Design the wall that closes the lower end of a panelboard's steel box. The feeder's conduit comes up through it, at a place the electrician chooses and cuts on site, and its fittings should earth on the wall.

Measure depth from the front plane of the box, on which the trim lies, and height from the box's lower end. The box is 1.5 mm galvanised sheet. Its side walls are 511 mm apart inside, and the inner face of its back is 148.5 mm deep. Its front flanges turn inward in the front plane and end 225 mm either side of the middle. All its bends have a 1.5 mm inside radius.

One M6 trim screw enters on the middle line, 17.5 mm up, into a clinch nut that needs an 8.7 mm hole. It carries about 15 N, an eighth of a 12 kg front. Dry, indoors; 12,000 a year.

This wall must fill the end of the box, take one trim screw and leave the electrician free to cut a conduit hole where it suits.

I make it a shallow pan of 1.5 mm galvanised steel, punched on a turret and folded on a brake. The web is plain, without knockouts, so any part of it can be cut. Bare zinc lets the conduit fittings earth on it, and lets the pan be spot welded to the box.

Side and back flanges, 20 mm deep, lie against the inside of the box and give room for the welds. The side flanges start 3.2 mm behind the front plane, because the box's own flange and bend fill the first 3.0 mm.

The front flange lies in the same plane as the box's flanges, so the trim rests flat on all of them. It is 449 mm long, which leaves 0.5 mm at each end, and 32 mm high, enough for the nut's hole at 17.5 mm.

CAD program (CadQuery, mm):

```python
"""Bottom end wall. A pan whose side and back flanges are spot welded inside the box; the front flange carries a trim screw.

Drawn upside down: z = 0 is the box's lower end, and -z points up into the box. y is the depth from the box's front plane.
"""

import cadquery as cq

CLINCH_M6 = 8.7
WIDTH = 514
BOX_D = 150
SHEET, BEND = 1.5, 1.5  # gauge and inner radius of all folded steel
BOX_FLANGE, END_FLANGE = 32, 20
SCREW_INSET = 17.5


def block(width, front, back, bottom, top=0):
    """A box centred across x, between two places in y and two in z."""
    return cq.Workplane("XY", origin=(0, front, bottom)).box(
        width, back - front, top - bottom, centered=(True, False, False)
    )


x, corner = WIDTH / 2 - SHEET, SHEET + BEND + 0.2
back = BOX_D - SHEET

# Web with the two side flanges
sides = (
    block(2 * x, corner, back - corner, -END_FLANGE)
    .edges("|Y and >Z")
    .fillet(BEND + SHEET)
    .cut(
        block(2 * (x - SHEET), corner, back - corner, -END_FLANGE, -SHEET)
        .edges("|Y and >Z")
        .fillet(BEND)
    )
)

# Back flange
back_fold = (
    block(2 * (x - corner), BOX_D / 2, back, -END_FLANGE)
    .edges(">Y and >Z")
    .fillet(BEND + SHEET)
    .cut(
        block(2 * (x - corner), BOX_D / 2, back - SHEET, -END_FLANGE, -SHEET)
        .edges(">Y and >Z")
        .fillet(BEND)
    )
)

# Front flange
front_width = 2 * (WIDTH / 2 - BOX_FLANGE - 0.5)
front_fold = (
    block(front_width, 0, BOX_D / 2, -BOX_FLANGE)
    .edges("<Y and >Z")
    .fillet(BEND + SHEET)
    .cut(
        block(front_width, SHEET, BOX_D / 2, -BOX_FLANGE, -SHEET)
        .edges("<Y and >Z")
        .fillet(BEND)
    )
)

# Trim screw hole
screw_hole = (
    cq.Workplane("XZ", origin=(0, SHEET, -SCREW_INSET))
    .circle(CLINCH_M6 / 2)
    .extrude(SHEET)
)

result = sides.union(back_fold).union(front_fold).cut(screw_hole)
```
